- Reinforces the side of a welded robot forearm where its rear pivot hub passes through.
- Datum: the hub's centre, x toward the tip, y up.
- Side plate: 5 mm steel with an 84.3 mm hole. Its tail is round, 55 mm in radius about (0, 5). The lower edge lies at y = -50; the upper edge rises to y = 98 at x = 125.
- Hub: 84 mm across; it stands 3 mm out of the side plate.
- A fork cheek is 5 mm from the side plate and must not be touched.
- Load: up to 18 kN per side, when the lift drive peaks with the arm high and far out; it changes with every bag.
- One on each side of the arm, 240 a year.

Below the hub the side plate is only 8 mm high, a thin path for 18 kN. So the hub is welded to a second layer round the hole, which takes the force and spreads it forward, to where the side is deeper.

The layer is 3 mm S235, cut by laser and welded on. It ends flush with the hub and stays 2 mm from the fork. At the hub, 18 kN over 84 x 3 mm is 71 MPa.

Its outline follows the arm's tail with a 50 mm radius and widens forward to x = 125. It stays about 4 to 6.5 mm inside the side plate's edges, so there is a ledge for a fillet weld all round. The front corners are rounded to 4 mm, and the weld can run round them without a stop.

The hole is 84.3 mm, like the side's, and slips over the hub. But a square edge, flush with the hub, would leave neither a corner for a fillet nor a groove: a weld there would hold only the outer part of the layer, while the 71 MPa needs all 3 mm. So the hole's outer edge has a 2 mm bevel at 45 degrees; the weld fills it, melts through the last 1 mm and is ground flush, to stay clear of the fork. The bevel makes a left and a right piece of it, 120 of each a year: same outline, bevelled on opposite faces. The model is the right one, looking toward the tip. Below the hub 1.9 mm of the outer face is left between the bevel and the edge, and the two welds may run together there.

The model, in FreeCAD:

```python
"""Forearm doubler."""

import math
import FreeCAD as App
import Part
from FreeCAD import Vector

PIVOT_HUB_OD = 84
ARM_R = 50
DOUBLER_T, DOUBLER_L, DOUBLER_BEVEL = 3, 125, 2


def wrap(circles):
    """Lines and arcs that run anticlockwise round circles (x, y, r)."""
    pairs = list(zip(circles, circles[1:] + circles[:1]))
    ways = [math.atan2(b[1] - a[1], b[0] - a[0]) - math.asin((b[2] - a[2]) / math.dist(a[:2], b[:2])) for a, b in pairs]
    on = lambda c, way: Vector(c[0] + c[2] * math.sin(way), c[1] - c[2] * math.cos(way), 0)
    edges = []
    for k, ((a, b), way) in enumerate(zip(pairs, ways)):
        turn = (way - ways[k - 1]) % (2 * math.pi)
        edges.append(Part.Arc(on(a, ways[k - 1]), on(a, way - turn / 2), on(a, way)).toShape())
        edges.append(Part.LineSegment(on(a, way), on(b, way)).toShape())
    return edges


def around(*circles):
    return Part.Face(Part.Wire(wrap(list(circles))))


plate = around((0, 4, 50), (DOUBLER_L - 4, 8 - ARM_R, 4), (DOUBLER_L - 4, 86, 4)).extrude(Vector(0, 0, DOUBLER_T))
plate = plate.cut(Part.makeCylinder(PIVOT_HUB_OD / 2 + 0.15, DOUBLER_T + 2, Vector(0, 0, -1)))
# groove for the hub's weld, on the outer face; the left piece has it on z = 0
plate = plate.cut(Part.makeCone(PIVOT_HUB_OD / 2 + 0.15, PIVOT_HUB_OD / 2 + 0.15 + DOUBLER_BEVEL, DOUBLER_BEVEL, Vector(0, 0, DOUBLER_T - DOUBLER_BEVEL)))

result = plate.removeSplitter()
Part.show(result)
```
